- Task: keep the clamping force of a motor's mounting screw off the plastic pod round it.
- Datum: underside of the metal motor plate.
- The pod's outer floor is 29 mm below the datum. Round each screw the pod has a boss, 10.2 mm across, that runs from 0.1 mm to 29.9 mm below the datum. Webs tie it to the pod's wall; their tops also lie 0.1 mm below the datum, partly under the plate. The pod can take a hole of up to 8 mm for this part.
- Screw: stainless M4 × 35, from below, threaded into the 4 mm plate.
- Washer under its head: 9 mm outside, 4.3 mm bore, 0.8 mm thick.
- Load: about 2.8 kN from tightening; thrust adds 24 N.
- Vibration, rain, heat from the motor.
- Sixteen per aircraft, so 960 a year.

Nylon creeps under a tight screw, and the screw then works loose. This sleeve makes the clamped path metal all the way: plate, post, washer, head.

For that its length matters most. At 30 mm it stands 0.1 mm proud of the pod's boss at each end, so plate and washer bear on the post and not on the plastic. A printed boss can come out a few tenths too long, and so can the webs beside it, so the boss's ends and the webs' tops are dressed back until the post stands proud of them all. The screw then has 35 - 30 - 0.8 = 4.2 mm left, which fills the plate's thread.

The bore is 4.4 mm, free of the screw. The outside is 7 mm, which leaves room for glue in the pod's hole and lies inside the washer's edge. That gives 23 mm² of metal; 2.8 kN puts 120 MPa on it, half the yield of aluminium 6061-T6.

Tube of 7 × 4.4 mm is no stock size, 960 a year would use only 29 m of it, and a saw would not hold a length that has 0.1 mm to spare. So the post is turned from bar on an automatic lathe, drilled, and faced to 30 ± 0.05 mm, then tumbled to clear the burrs and anodised.

The part in build123d (millimetres):

```python
"""Pod post. Takes the screw's clamp, so that the nylon cannot creep under it

z = 0 is the washer's end; the motor plate's underside, the brief's datum, lies at z = 30.
POD_Z, PLATE_Z and POD_SEAT are heights from the axis of the arm that carries the pod.
"""

from build123d import *

POD_Z = (-21, 23)
PLATE_Z = 8
POD_SEAT = POD_Z[0] - 1
POD_POST_D = 7
POD_POST_BORE = 4.4
POD_POST_L = PLATE_Z - POD_SEAT
CUT = Mode.SUBTRACT
d = POD_POST_D
length = POD_POST_L
bore = POD_POST_BORE

with BuildPart() as p:
    with BuildSketch():
        Circle(d / 2)
        if bore:
            Circle(bore / 2, mode=CUT)
    extrude(amount=length)

result = p.part
```
